If the waist's control fails, something under the robot's turret must meet the buffers on the base and end the turn. The worst run brings 2.3 kJ. The part may be spent, but turret and base may not.

Depths count down from the turret's flat underside, widths from its middle plane. At 254 mm radius the underside reaches only 76 mm to each side. It has a slot there 44 mm wide and 13 mm deep, lying radially, and M12 threads at 36 and 60 mm to each side. The buffers stand at the same radius, from 53 to 85 mm down, with their faces 36 mm to each side of the base's rear centre line. The waist must turn 165° each way before contact. The buffers' block reaches up to 53 mm; beside it the base is clear down to 89 mm. Inward, a flange of 235 mm radius reaches 35 mm down. 200 a year.

I want one piece that bends before the castings break, so it is ductile S355, laser-cut from 25 mm plate and standing on edge under the turret.

The dog is 36 mm wide and reaches 82 mm down. The buffer meets it about 32 mm below its root. The root yields fully at 25 × 36² / 4 × 345 = 2.8 kN m, which is a push of some 87 kN. 2.3 kJ then bends it by at most 2,300 / 2,800 = 0.8 rad, about 47°, and the bar is replaced.

Screws shouldn't take that push in shear. A tongue 43.4 mm wide and 12 mm high fits the turret's slot and carries it. The four M12 screws only resist the tipping. The bar tips about the edge of the turret's underside, 76 mm from the middle, and the push acts 73 mm below the tongue's middle. As the steel hardens in bending, the push rises to as much as 110 kN. The outer screw is then pulled with 110 × 73 × 136 / (136² + 112² + 40² + 16²) = 33 kN, and an M12 of class 12.9, which is fitted here, bears 82. Past that edge the 236 mm bar hangs free and gives no leverage, so it should be shortened to 160 mm before it is made. Their 13.5 mm holes are drilled through the edge of the plate, 35 mm long. At 35 mm deep the bar and its screw heads pass over the buffers' block.

The part in build123d (millimetres):

```python
"""Stop bar, drawn lying flat: x runs to both sides of the middle plane, y up from the turret's underside (depths are negative), z outward through the plate."""

import math
from typing import NamedTuple
from build123d import *

NEAR = (0, -1, 0)
PITCH = {4: 0.7, 6: 1, 8: 1.25, 10: 1.5, 12: 1.75, 14: 1.5, 16: 2, 20: 2.5}  # M14 is a fine thread
CLEAR = {4: 4.5, 6: 6.6, 8: 9, 10: 11, 12: 13.5, 16: 17.5, 20: 22}
TAP_DRILL = {4: 3.3, 6: 5, 8: 6.8, 10: 8.5, 12: 10.2, 14: 12.5, 16: 14, 20: 17.5}


def outline(corners):
    """A face through corners (x, y) or (x, y, radius)."""
    if sum(a[0] * b[1] - a[1] * b[0] for a, b in zip(corners, [*corners[1:], corners[0]])) < 0:
        corners = corners[::-1]
    points, ends, arcs = [Vector(c[0], c[1]) for c in corners], [], []
    for k, corner in enumerate(corners):
        p, radius = points[k], corner[2] if len(corner) > 2 else 0
        a, b = (points[k - 1] - p).normalized(), (points[(k + 1) % len(points)] - p).normalized()
        half = math.acos(a.dot(b)) / 2
        reach = radius / math.tan(half)
        ends.append((p + a * reach, p + b * reach))
        crown = p + (a + b).normalized() * (radius / math.sin(half) - radius)
        arcs.append([Edge.make_three_point_arc(ends[k][0], crown, ends[k][1])] if radius else [])
    return Face(Wire([e for k in range(len(points)) for e in (Edge.make_line(ends[k - 1][1], ends[k][0]), *arcs[k])]))


def turned(profile, centre=(0, 0), plane=Plane.XY):
    """A closed profile of (radius, z) or (radius, z, fillet), revolved about z."""
    return plane.location * Pos(*centre) * Solid.revolve(Plane.XZ.location * outline(profile), 360, Axis.Z)


class Holes(NamedTuple):
    """Holes from the mouths `at` along `way`. kind: plain, ream, tap (blind; depth is the thread's) or tap through."""
    at: list
    way: tuple
    d: float
    depth: float
    kind: str = "plain"
    counterbore: tuple = ()
    countersink: float = 0

    @property
    def drilled(self):
        return self.depth + 3 * PITCH[self.d] if self.kind == "tap" else self.depth

    def cutters(self):
        r, steps = self.d / 2, []
        if self.counterbore:
            steps = [(self.counterbore[0] / 2, 0), (self.counterbore[0] / 2, self.counterbore[1]), (r, self.counterbore[1])]
        elif self.countersink:
            steps = [(self.countersink / 2, 0), (r, self.countersink / 2 - r)]
        foot = [(TAP_DRILL[self.d] / 2, self.depth), (TAP_DRILL[self.d] / 2, self.drilled)] if self.kind == "tap" else []
        tool = turned([(0, 0), *(steps or [(r, 0)]), (r, self.depth), *foot, (0, self.drilled)])
        return [Plane(p, z_dir=self.way).location * tool for p in self.at]

    def seats(self, grip=0):
        """Where screws stand that go into these holes through a grip."""
        return [Plane(Vector(p) - Vector(self.way) * grip, z_dir=-Vector(self.way)).location for p in self.at]


def cuts(*features):
    return [tool for feature in features for tool in feature.cutters()]


STOP_BAR_SCREWS = (-60, -36, 36, 60)
TONGUE_HALF = 22
TONGUE_H = 12
BAR_T, BAR_H, BAR_HALF, DOG_HALF, DOG_H, TONGUE_PLAY = 25, 35, 118, 18, 82, 0.3
HALF_BAR = [(DOG_HALF, -DOG_H, 5), (DOG_HALF, -BAR_H, 8), (BAR_HALF, -BAR_H, 8), (BAR_HALF, 0, 3), (TONGUE_HALF - TONGUE_PLAY, 0),
            (TONGUE_HALF - TONGUE_PLAY, TONGUE_H, 2)]
STOP_BAR = [*HALF_BAR, *((-x, y, *r) for x, y, *r in reversed(HALF_BAR))]
STOP_BAR_HOLES = Holes([(y, 0, BAR_T / 2) for y in STOP_BAR_SCREWS], NEAR, CLEAR[12], BAR_H)

with BuildPart() as part:
    extrude(outline(STOP_BAR), BAR_T)
    add(cuts(STOP_BAR_HOLES), mode=Mode.SUBTRACT)

result = part.part
```
